We need a lining for the hollow centre of a rotary joint, 100 a year. It turns slowly with the output and keeps the leads off a rotor that spins round it at about 1,070 rpm.

Measure from the joint's rear face. The output bearing's bore is Ø17 from 101 to 115.5 mm, where a lip stops the part. A ball bearing of Ø17 bore supports it from 72 to 76 mm. The rotor's bore is Ø19 at its narrowest. A magnet ring for the output encoder, bore Ø16.68 and 3 mm long, sits from 15.5 to 18.5 mm; its field must not be disturbed. A lead grommet ends at 7.4 mm.

Plugs that need a Ø12 hole are threaded through. The leads then twist by up to 180° each way. For service the part leaves forwards with the output bearing, after the magnet is taken off. The joint is greased and indoors.

The magnet settles the material: stainless 304 is only weakly magnetic, and it stands up to rubbing leads. The tube is turned.

It runs from 10 to 115.5 mm, so it is 105.5 mm long and stops 2.6 mm short of the grommet. The main diameter is 16.96 mm, which slides through the ball bearing and leaves a 0.04 mm bond gap in the output bearing. Round it, the rotor leaves at least 1 mm of clearance.

The last 8.5 mm at the rear are reduced to Ø16.7. The magnet ring presses on there by 0.02 mm, and the bare seat passes the ball bearing freely when the tube is drawn out.

A Ø14 bore passes the plugs with 2 mm to spare and leaves a wall of about 1.5 mm. Both mouths are chamfered by 0.4 mm, because the leads move against them at every turn.

CAD program (build123d, mm):

```python
"""Large cable tube. Turns with the output and keeps the harness off the rotor; it is bonded in the output bearing only, and lifts out with it."""

from dataclasses import dataclass
from build123d import *

SLIP = 0.04
POWER = 4.4
LIGHT_POWER = 3.2


@dataclass(frozen=True)
class Grommet:
    name: str
    seat: float
    neck: float
    power: float  # the power lead that it takes
    power_lanes: tuple
    bus_lanes: tuple


LARGE_GROMMET = Grommet("Large grommet", 16, 13, POWER, ((-3.2, 0), (3.2, 0)), ((0, -4), (0, 4)))
SMALL_GROMMET = Grommet("Small grommet", 9, 7, LIGHT_POWER, ((-1.3, 0),), ((1.7, 0),))
GROMMET_BODY = 3.5
HOLDER = 1
HOLDER_RISE = 5


@dataclass(frozen=True, kw_only=True)
class Drive:
    name: str
    length: float
    body: float  # outside diameter
    end: float  # diameter of both end bands
    band: float = 0  # where the output band begins
    circle: float  # bolt circle of both faces, with its thread
    screw: float
    pilot: float  # centring bore of both faces
    flange: float  # output flange's thickness
    lug: float = 0  # what a bracket's screws clamp, and how far they go in
    grip: float = 0
    vent: tuple = ()  # angle and height of the vent screw
    cover_bore: float = 0  # all that follows lies inside
    brake: float
    brake_circle: float
    brake_screw: float
    brake_screw_length: float = 12
    brake_grip: float = 7
    brake_plate: float = 2
    brake_body: float = 0  # of a slim brake, which is screwed on by three ears
    carrier: float = 3
    stator: float
    stator_length: float
    yoke: float = 4.2
    motor_lead: float = 1.2  # thickness of its flat three-core lead
    magnet: float
    shaft: float
    shaft_bore: float
    bearing: float
    lip: float = 1  # in front of the floating bearing
    tube: float
    tube_bore: float
    tube_bearing: float
    tube_lip: float = 0.5  # what the tube stops short of the output flange
    code_ring: float  # the output encoder's magnet
    code_disc: float  # the rotor encoder's disc
    code_hub: float = 3
    spline: float
    spline_width: float
    cup: float
    cup_length: float
    cup_pilot: float
    cam_width: float
    boss: float
    boss_length: float
    gear_circle: float
    gear_screw: float
    gear_screw_length: float
    gear_screws: int = 6
    out_circle: float
    out_screw: float
    out_screw_length: float
    out_screws: int
    race: float
    roller: float
    roller_width: float = 12
    pocket_width: float = 0
    gear_pocket: float = 0
    board: str = ""
    z_code: float = 15.5
    z_carrier: float = 29.5
    z_stator: float = 33
    brake_length: float = 12
    end_turn: float = 4
    gear_size: int
    ratio: int
    motor_torque: float
    brake_torque: float
    rated: float
    peak: float
    speed: float
    grams: tuple  # stator, magnets, brake, gear set, output bearing

    z_flange = property(lambda s: s.length - s.flange)
    z_floor = property(lambda s: s.length - RECESS * bool(s.board))
    z_heads = property(lambda s: s.z_flange - 1 - s.gear_screw)
    z_roller = property(lambda s: s.z_flange - s.roller_width)
    z_gear = property(lambda s: s.z_roller - s.cup_length)
    z_seam = property(lambda s: s.z_gear + s.spline_width - SKIRT)
    z_grease = property(lambda s: s.z_gear + s.spline_width + 5)
    z_cam = property(lambda s: s.z_gear + s.cam_width)
    z_washer = property(lambda s: s.z_gear - s.lip - WASHER_ROOM)
    z_wall = property(lambda s: s.z_washer - BEARING_WIDTH)
    z_turns = property(lambda s: s.z_stator + s.stator_length + 0.5)
    z_core = property(lambda s: s.z_stator + s.stator_length - s.end_turn)
    z_seat = property(lambda s: s.z_carrier + s.carrier)
    z_brake = property(lambda s: s.z_carrier - s.brake_length)
    z_brake_heads = property(lambda s: s.z_seat + s.brake_grip - s.brake_screw_length)
    z_shaft = property(lambda s: s.z_code + CODE_RING + 0.5)
    z_hub = property(lambda s: s.z_shaft + s.code_hub)
    z_board = property(lambda s: s.z_code - CODE_GAP)
    z_sockets = property(lambda s: s.z_board - BOARD_THICKNESS)
    z_disc = property(lambda s: s.z_board + OPTICAL_SENSOR + OPTICAL_GAP)
    z_holder = property(lambda s: s.z_sockets - HOLDER_RISE - HOLDER if s.board else 0)
    z_grommet = property(lambda s: s.z_flange + 1 + GROMMET_BODY)
    z_tube = property(lambda s: s.z_board - 3 if s.board else s.z_code)
    z_tube_end = property(lambda s: s.z_flange - s.tube_lip)
    grommet = property(lambda s: LARGE_GROMMET if s.tube_bore > LARGE_GROMMET.neck else SMALL_GROMMET)
    hub_seat = property(lambda s: s.shaft - 1)
    ring_seat = property(lambda s: s.tube - 0.3)
    flat = property(lambda s: s.hub_seat / 2 - FLAT)
    lead_radius = property(lambda s: s.stator / 2 - (5 if s.gear_size > 17 else 3.5))
    lead_slot = property(lambda s: 7 if s.gear_size > 17 else 4.5)
    opening = property(lambda s: s.pilot - 6)
    dowel = property(lambda s: min(s.screw, 4))
    gear_angles = property(lambda s: range(30, 390, 360 // s.gear_screws))
    gear_grip = property(lambda s: s.gear_screw_length - (s.z_heads - s.z_gear))
    out_angles = property(lambda s: range(0, 360, 360 // s.out_screws))


LARGE = Drive(
    name="Large", length=124, body=122, end=114, band=94, circle=102, screw=5, pilot=66, flange=8, lug=8, grip=8, vent=(180, 29), cover_bore=90,
    brake=93, brake_circle=87, brake_screw=3, stator=80, stator_length=26, motor_lead=2.2, magnet=52, shaft=30, shaft_bore=19, bearing=37,
    tube=17, tube_bore=14, tube_bearing=23, code_ring=30, code_disc=40, spline=110, spline_width=14, cup=82, cup_length=42, cup_pilot=26, cam_width=14, boss=52, boss_length=10,
    gear_circle=100, gear_screw=4, gear_screw_length=60, gear_screws=12, out_circle=41, out_screw=6, out_screw_length=25, out_screws=12, race=76, roller=108,
    pocket_width=14, gear_pocket=9.5, board="Drive board", gear_size=32, ratio=160, motor_torque=1.7, brake_torque=2.6, rated=216, peak=372, speed=40, grams=(430, 90, 300, 890, 680))
RECESS = 2.5
SKIRT = 3
BEARING_WIDTH = 4
WASHER_ROOM = 1
FLAT = 0.8
BOARD_THICKNESS, CODE_GAP, CODE_RING = 1.6, 2.5, 3
OPTICAL_SENSOR, OPTICAL_GAP = 0.95, 0.75  # its height on the board, and the middle of its working range


def chamfered(outline):
    """Corners (diameter, z, chamfer) of a turned section as points (radius, z); an entry ("arc", diameter, z) is a point on an arc."""
    corners = [Vector(c[-2] / 2, c[-1]) if c[0] == "arc" else Vector(c[0] / 2, c[1]) for c in outline]
    points = []
    for k, (entry, corner) in enumerate(zip(outline, corners)):
        if entry[0] != "arc" and len(entry) == 3:
            points += [(corner + (other - corner).normalized() * entry[2], False) for other in (corners[k - 1], corners[(k + 1) % len(corners)])]
        else:
            points.append((corner, entry[0] == "arc"))
    return [(p.X, p.Y, on_arc) for p, on_arc in points]


def section(outline, plane=Plane.XZ):
    """Half section of a turned piece."""
    points = chamfered(outline)
    with BuildSketch(plane) as half:
        with BuildLine():
            for k, (r, z, on_arc) in enumerate(points):
                after = points[(k + 1) % len(points)]
                if on_arc:
                    ThreePointArc(points[k - 1][:2], (r, z), after[:2])
                elif not after[2]:
                    Line((r, z), after[:2])
        make_face()
    return half.sketch


def cable_tube_outline(s):
    shoulder, mouth = s.z_code + CODE_RING, 0.4 if s.board else 0.2
    return [(s.tube_bore, s.z_tube, mouth), (s.ring_seat, s.z_tube, 0.15), (s.ring_seat, shoulder), (s.tube - SLIP, shoulder), (s.tube - SLIP, s.z_tube_end, 0.2), (s.tube_bore, s.z_tube_end, mouth)]


s = LARGE

with BuildPart() as tube:
    revolve(section(cable_tube_outline(s)), Axis.Z)

result = tube.part
```
